Job: hold a worm gearmotor, shaft down, over the sliding gear that catches a dropped pod. There is one at each end of the vehicle, so 600 a year.

z is from the vehicle's underside, x from the bay wall, y from the motor's axis, which stands at x 63. The housing's floor is at z 8 and can be tapped. The motor's mounting face belongs at z 44. It has a bush 10 mm across and 0.8 high round the shaft, and M3 threads 5 mm deep, at y 8 and −25, 9 mm to either side of the axis in x.

Below it a yoke slides along x. It reaches y ±116, and its screw heads rise to z 29. The crank's hub, 16 mm across, begins at z 41. Beside the yoke's way, sensors leave x 17 to 91 free.

The motor weighs about 160 g and gives 1 N m at its peak, which is 25 N along x from a 40 mm crank in mid-stroke, at z 21 and 40 mm to one side of the axis. Toward the ends of the stroke the force rises: a yoke that jams 1.3 mm short of one gets 100 N, 10 mm to the side. Clean room.

The loads are small, 25 N in mid-stroke, 100 N in a jam near its end, and a light motor, so bent sheet is enough. The 100 N twist each half of the top with 100 N × 22 mm / 2 = 1100 N mm, which is 23 MPa of shear in a sheet that bears some 90. It is a hat section of 2 mm 5052, laser-cut with its holes, given four bends and powder-coated. A milled bridge would start as a block 276 mm long and end mostly as chips.

The top's upper face is at z 44, where the motor sits. Its underside at 42 leaves the crank's hub 1 mm. The motor's four screws come from below, and their heads pass beside the 16 mm hub. With 2 mm of sheet, a 6 mm screw goes 4 mm into the motor's 5 mm threads. An 11 mm hole clears the bush.

The legs' inner faces stand at y ±119, 3 mm outside the yoke's ends. The feet turn outward to ±138, so their screws can be reached from above.

The strip is 36 mm wide, from x 45 to 81, well between the sensors. The crank pushes along this width, in which the legs are stiff. One M3 screw in each foot is therefore enough. In mid-stroke the foot nearer to the crank's pin takes 172/264 of the push, and its screw 25 N × 172 / 264 × 13 mm / 18 mm = 12 N. In the jam it is 100 N × 142 / 264 × 13 mm / 18 mm = 39 N, and an M3 screw clamps with over 1000 N.

The part in OpenSCAD (millimetres):

```openscad
// Catch bridge.

$fn = 96;

FLOOR_T = 8;
SHEET = 2;
CATCH_CRANK = 40;
YOKE_X = 23;
CRANK_X = YOKE_X + CATCH_CRANK;
BRIDGE_Z = 44;
CLEAR = 3.4;  // M3 clearance hole
WORM_BOX_L = 46;  // gearbox length
WORM_END = 14.5;  // from the shaft to the gearbox's far end
WORM_HX = 33;  // fixing holes, along the gearbox
WORM_HY = 18;  // fixing holes, across
WORM_HOLES = [for (sx = [-1, 1], sy = [-1, 1])
    [WORM_END - (WORM_BOX_L + sx * WORM_HX) / 2, sy * WORM_HY / 2]];

BRIDGE_W = 36;
FOOT_END = 138;  // from the middle to the end of a foot
LEG_Y = 120;  // from the middle to the middle of a leg's sheet
BRIDGE_SCREW_Y = 132;
BEND_R = SHEET;  // inside radius
eps = 0.01;

function arc(centre, r, from, to, n = $fn / 4) =
    [for (i = [0 : n]) let (a = from + (to - from) * i / n)
        centre + r * [cos(a), sin(a)]];

// A symmetric outline from its half
function mirrored(corners) = concat(
    corners,
    [for (i = [len(corners) - 1 : -1 : 0]) [-corners[i].x, corners[i].y]]
);

// A round hole through a sheet that lies on z = 0
module bore(d) {
    translate([0, 0, -eps])
        cylinder(d = d, h = SHEET + 2 * eps);
}

// The section of the bent sheet
module folded() {
    outer_r = BEND_R + SHEET;
    foot_bend = [-LEG_Y - SHEET / 2 - BEND_R, FLOOR_T + outer_r];
    top_bend = [-LEG_Y + SHEET / 2 + BEND_R, BRIDGE_Z - outer_r];
    polygon(mirrored(concat(
        arc(top_bend, outer_r, 90, 180),
        arc(foot_bend, BEND_R, 0, -90),
        [[-FOOT_END, FLOOR_T + SHEET], [-FOOT_END, FLOOR_T]],
        arc(foot_bend, outer_r, -90, 0),
        arc(top_bend, BEND_R, 180, 90)
    )));
}

module catch_bridge() {
    difference() {
        translate([CRANK_X - BRIDGE_W / 2, 0, 0])
            rotate([90, 0, 90])
                linear_extrude(BRIDGE_W)
                    folded();

        // Catch motor: shaft and gearbox screws
        translate([CRANK_X, 0, BRIDGE_Z])
            rotate([180, 0, 90]) {
                bore(11);
                for (p = WORM_HOLES)
                    translate(p)
                        bore(CLEAR);
            }

        // Bridge screws
        for (y = [-BRIDGE_SCREW_Y, BRIDGE_SCREW_Y])
            translate([CRANK_X, y, FLOOR_T])
                bore(CLEAR);
    }
}

catch_bridge();
```
